A robot's carriage runs on two size 45 profile rails along a bed of welded steel box beams. This part carries one rail along one 2,100 mm bed section. 1,200 are needed a year.

Measured across from the rail's centre line, outward positive, and up from its foot:
- The rail is 45 mm wide. Its outer side must be located.
- M12 screws hold it every 105 mm, the first 52.5 mm from the section's end. They reach 14 mm below the foot.
- The beam's flat top lies 18 mm below the foot and runs out to +35 mm. The rack's support begins at −53 mm.
- Guide blocks, 139 mm long, pass 9.5 mm above the foot, out to ±43 mm.
- In a hard stop one block pulls up with 22 kN, presses down with 30 kN, or pushes sideways with 5 kN.
- The rail must lie straight and flat after the bed is welded. Indoor air, some coolant.

The rail needs a flat foot, a side to lean on and threads, all true after welding. Welding pulls the beam, so anything cut beforehand would move. I weld on plain S235 flat bar, 76.2 × 25.4 mm, and mill and tap it on the finished bed.

Milling takes 7.4 mm off and leaves 18 mm under the rail. What stays at the outer edge is a shoulder 11.7 mm wide and 7.4 mm high, starting 22.5 mm from the centre line. It passes 2.1 mm under the guide blocks. The bar runs from −42 to +34.2 mm, so it rests on the beam's flat and leaves 11 mm to the rack's support for the weld. That weld must be laid before the rack's support goes on: a torch doesn't reach into a slot 11 mm wide and 25 mm deep.

Twenty M12 threads go right through. The beam lies under them, so the drill must run on through its 9.5 mm top wall, and the tap must follow until its lead is past the bar. In a hole that stops at the beam, 18 mm deep, a lead of up to three pitches, 5.3 mm, would leave only 12.7 mm of full thread for screws that reach 14 mm. If one screw takes a block's whole 22 kN, its 14 mm of thread see about 22,000 / (π × 12 × 14 / 2) = 83 MPa. The mild steel thread, not the screw's grade, sets the tightening torque.

CAD program (CadQuery, mm):

```python
"""Rail seat."""

import cadquery as cq

SECTION = 2100
RAIL_W = 45
RAIL_PITCH = 105
SEAT_BAR = 25.4
SEAT_H = 18
RAIL_SEAT = (-42, 34.2, RAIL_W / 2)
RAIL_SEAT_HOLE_D = 12

left, right, shoulder = RAIL_SEAT

result = (
    cq.Workplane("XZ")
    .polyline([
        (left, -SEAT_H),
        (right, -SEAT_H),
        (right, SEAT_BAR - SEAT_H),
        (shoulder, SEAT_BAR - SEAT_H),
        (shoulder, 0),
        (left, 0),
    ])
    .close()
    .extrude(SECTION / 2, both=True)
    .copyWorkplane(cq.Workplane("XY"))
    .rarray(1, RAIL_PITCH, 1, SECTION // RAIL_PITCH)
    .hole(RAIL_SEAT_HOLE_D, SEAT_H)
)
```
